Four feet carry a laboratory centrifuge of up to 125 kg on the bench, and must neither slip nor mark it.

- Load: 125 × 9.81 / 4 = 307 N a foot on average.
- The steel base lies 18 mm above the bench. Screw heads hang up to 9 mm below it.
- The base has an M4 thread at each foot. The screw's head is 7.6 mm across and 2.2 mm high. It comes with a washer, 12 mm across and 1 mm thick, and a metal spacer, 8 mm across and 5 mm long, which takes the screw's clamping force.
- The nearest edge of the base is 35 mm from the screw, and the foot must not show beyond it.
- Water and 70% ethanol reach the feet when the bench is wiped.
- Quantity: 6,000 a year.

Rubber grips the bench and does not scratch it. EPDM stands water and ethanol, and compression moulding suits a plain round part like this.

The foot is 68 mm across, 1 mm inside the base's nearest edge. Its flat sole has about 2,100 mm², so the pressure is 307 / 2,100 = 0.15 MPa, low enough for soft rubber.

A solid block would cure slowly in its middle. I open a ring-shaped groove from the top, 11 mm deep. It leaves a hub, an outer wall and a sole, each 7 to 8 mm thick. Groove and outside are tapered, so the foot comes out of a two-part tool.

The screw enters from below through a 15 mm recess. Its head ends nearly 10 mm above the bench and cannot touch it. The web that it holds is 5 mm thick, as long as the spacer, so tightening does not crush the rubber. The web's 7.6 mm hole grips the 8 mm spacer.

The model, in OpenSCAD:

```openscad
// Foot.

$fn = 180;

FOOT_H = 18;
FOOT_D = 68;
FOOT_WEB = 5;

r = FOOT_D / 2;

function xy(c) = [c[0], c[1]];
function unit(v) = v / norm(v);

// The points of an arc that rounds corner b, between its neighbours a and c.
function rounded(a, b, c, radius) =
    let (
        p = unit(a - b),
        q = unit(c - b),
        half = acos(p * q) / 2,
        centre = b + unit(p + q) * radius / sin(half),
        start = b + p * radius / tan(half) - centre,
        from = atan2(start[1], start[0]),
        sweep = sign(cross(-p, q)) * (180 - 2 * half),
        steps = ceil($fn * abs(sweep) / 360)
    )
    [for (i = [0 : steps])
        centre + radius * [cos(from + sweep * i / steps), sin(from + sweep * i / steps)]];

// A polygon whose corners are [u, v] or [u, v, radius].
module outline(corners) {
    n = len(corners);
    polygon([
        for (i = [0 : n - 1])
            let (c = corners[i])
            each len(c) == 3
                ? rounded(xy(corners[(i + n - 1) % n]), xy(c), xy(corners[(i + 1) % n]), c[2])
                : [c]
    ]);
}

// The solid of a section [r, z] about z.
module revolved(corners) {
    rotate_extrude() outline(corners);
}

revolved([
    [8, 0],
    [r - 1, 0, 6],
    [r, FOOT_H],
    [r - 8, FOOT_H],
    [r - 9, 7, 2],
    [16, 7, 2],
    [15, FOOT_H],
    [3.8, FOOT_H],
    [3.8, FOOT_H - FOOT_WEB],
    [7.5, FOOT_H - FOOT_WEB]
]);
```
